This part holds a hydraulic cartridge valve in its manifold; 5,000 are needed a year. Heights are from the manifold face. Below it the part screws into a 7/8-14 UNF cavity at 50 N m and seals with a 19.18 × 2.46 mm O-ring. Inside, a floating sleeve has a 17 mm collar from -13.9 to -13 and a 15.6 mm tail up to +2.15. The tail carries a flange 18.4 mm across and 3 mm thick, which needs 0.15 mm of end play under a cap rim at +5.15. Sleeve and flange need 0.3 mm of side room, and drain oil runs down past them. The cap has an M20 × 1 thread, an 18.6 mm nose, and a 24.6 mm flange seating at +18.5, with an 18 × 1.5 mm O-ring on an 18.4 mm root just below. Pressure inside can reach 350 bar, a 13.6 kN pull on the cavity thread. The outside gets wet and must stay within a 32 mm circle.

The part is a threaded tube with a spanner hexagon, so I turn it from sawn 25.4 mm hexagon bar. Its corners, turned to 28.2 mm, stay inside the circle. It is 42CrMo4, zinc plated against the wet.

A 16.2 mm bore leaves 0.3 mm round the tail for float and drain oil, and opens to at least 17.6 mm to clear the collar. The ledge at +2 mm sets the end play: 5.15 − 2 − 3 = 0.15 mm. Above it, 19 mm clears the flange by 0.3 mm a side.

The weakest place is the O-ring undercut, 19.3 mm over the 16.2 mm bore, or 86 mm². Tightening gives about 18 kN and pressure 13.6 kN. Added in full, they make 370 MPa, about half of yield. A 0.5 mm fillet eases the corner under the shoulder.

At the top, a 20.8 mm seal bore gives the cap's ring 1.2 mm of radial room, a squeeze of a fifth. It flares to 21.8 mm so that the ring enters uncut.

CAD program (build123d, mm):

```python
"""Body."""

from build123d import *

EDGE = 0.2
ROOT_RADIUS = 0.5
MOUNT_D = 22.23
CAP_THREAD, CAP_PITCH = 20, 1
GLAND_W = 2.2
LEAD_IN, LEAD_IN_L = 1, 0.8  # on the diameter, and along: a seal bore starts wider than its ring
HEX_AF, HEX_CORNERS, HEX_L, HEX_CHAMFER = 25.4, 28.2, 16.4, 0.5
SHOULDER_D, ROUND_D, BODY_TOP = 26.4, 24.6, 18.5
SKIRT_D, SKIRT_END, SKIRT_TOP, THREAD_START = 19.2, -13.4, -11.4, -10.2
UNDERCUT_D, UNDERCUT_W, UNDERCUT_SLOPE = 19.3, 2.9, 1.2
MOUTH_D, MOUTH_BORE = 18.2, 17.6
DRAIN_BORE, LEDGE, CAP_THREAD_END = 16.2, 2, 5
CAP_SEAL_BORE = 20.8
BODY_FRONT = [(SKIRT_D - EDGE, SKIRT_END), (SKIRT_D, SKIRT_END + EDGE), (SKIRT_D, SKIRT_TOP), (MOUNT_D, THREAD_START),
              (MOUNT_D, 0), (SHOULDER_D, 0), (HEX_CORNERS, HEX_CHAMFER)]
BODY_REAR = [(HEX_CORNERS, HEX_L - HEX_CHAMFER), (ROUND_D, HEX_L), (ROUND_D, BODY_TOP - EDGE / 2), (ROUND_D - EDGE, BODY_TOP)]
BODY_MOUTH = [(MOUTH_D, SKIRT_END), (MOUTH_BORE, SKIRT_END + 1), (MOUTH_BORE, SKIRT_TOP), (DRAIN_BORE, THREAD_START)]
BODY_BORE = [(DRAIN_BORE, LEDGE), (CAP_THREAD - CAP_PITCH, LEDGE), (CAP_THREAD - CAP_PITCH, CAP_THREAD_END),
             (CAP_THREAD, CAP_THREAD_END), (CAP_THREAD, BODY_TOP - GLAND_W - 2 * EDGE), (CAP_SEAL_BORE, BODY_TOP - GLAND_W),
             (CAP_SEAL_BORE, BODY_TOP - LEAD_IN_L), (CAP_SEAL_BORE + LEAD_IN, BODY_TOP)]
BODY_UNDERCUT = (UNDERCUT_D, MOUNT_D, -UNDERCUT_W, UNDERCUT_W, UNDERCUT_SLOPE)


def outline(corners, mode=Mode.ADD):
    Polygon(*[(d / 2, z) for d, z in corners], align=None, mode=mode)


def groove(root, rim, z, width, slope, ramp=0):
    outline([(rim, z - slope), (root, z), (root, z + width), (rim, z + width + ramp)], Mode.SUBTRACT)


def corner(section, d, z):
    return section.vertices().sort_by_distance((d / 2, z, 0))[0]


with BuildPart() as body:
    with BuildSketch(Plane.XZ) as section:
        outline(BODY_FRONT + BODY_REAR + (BODY_MOUTH + BODY_BORE)[::-1])
        groove(*BODY_UNDERCUT)
        fillet(corner(section, BODY_UNDERCUT[0], 0), ROOT_RADIUS)
    revolve(axis=Axis.Z)
    with BuildSketch():
        RegularPolygon(HEX_AF / 2, 6, major_radius=False)
    extrude(amount=BODY_TOP, both=True, mode=Mode.INTERSECT)

result = body.part
```
